Guide wheels on a small engraver must be pressed into their grooves, and pressed in again as they wear. One of these pieces sits between plate and wheel on each adjustable axle.

What it meets:
- an M5 screw as the axle, clamped by a nut at the far end;
- a plate, 4 or 5 thick, with a round seat of 7.6;
- a ball bearing 6 mm from the plate's face, whose inner ring is 7.6 across and outer ring 16. Only the inner ring may be clamped. Between the rings lies a rubber seal, 0.25 below their faces, which nothing may rub.

What it must do:
- shift the axle sideways over at least 0.8 mm in all;
- turn with a common spanner while the axle is only slackened, then stay put once tightened;
- carry about 20 N from the wheel.

Three go into each machine, so 12,000 a year.

An off-centre hole in a piece that turns in the plate gives the shift with no extra parts. I set the hole 0.5 off centre, so half a turn moves the axle 1 mm.

Brass hexagon bar, 10 across flats, brings its own spanner faces. Both ends are turned to 7.5. One end is a boss 2.5 long that turns in the 7.6 seat and stops short of the thinner plate's far side, so the screw clamps the plate and not the boss. The other is a nose 1 mm high that bears on the bearing's inner ring and keeps the hexagon 1 mm clear of the rest of the bearing. The nose is centred on the boss, not on the axle, so on one side it reaches 4.25 mm from the axle, 0.45 past the inner ring. There it hangs over the seal and clears it by the seal's 0.25. The hexagon between them is 5 high, so with the nose it fills the 6 mm gap.

The hole is 5.1 for the M5 screw and is drilled in a jig. It leaves 0.7 mm of wall at the thin side, enough because the clamped screw carries the wheel's load.

The part in build123d (millimetres):

```python
"""Eccentric."""

from build123d import *

AXLE_FIT = 5.1
SPACER_L = 6
ECCENTRIC_AF, ECCENTRIC_D, ECCENTRIC_THROW = 10, 7.5, 0.5
ECCENTRIC_BOSS = 2.5
ECCENTRIC_NOSE = 1
EDGE = 0.3
UP = (Align.CENTER, Align.CENTER, Align.MIN)

with BuildPart() as eccentric:
    with Locations((0, 0, -ECCENTRIC_BOSS)):
        Cylinder(ECCENTRIC_D / 2, ECCENTRIC_BOSS + SPACER_L, align=UP)
    chamfer(eccentric.edges().group_by(Axis.Z)[0], EDGE)
    with BuildSketch():
        RegularPolygon(ECCENTRIC_AF / 2, 6, major_radius=False)
    extrude(amount=SPACER_L - ECCENTRIC_NOSE)
    with Locations((0, -ECCENTRIC_THROW)):
        Hole(AXLE_FIT / 2)

result = eccentric.part
```
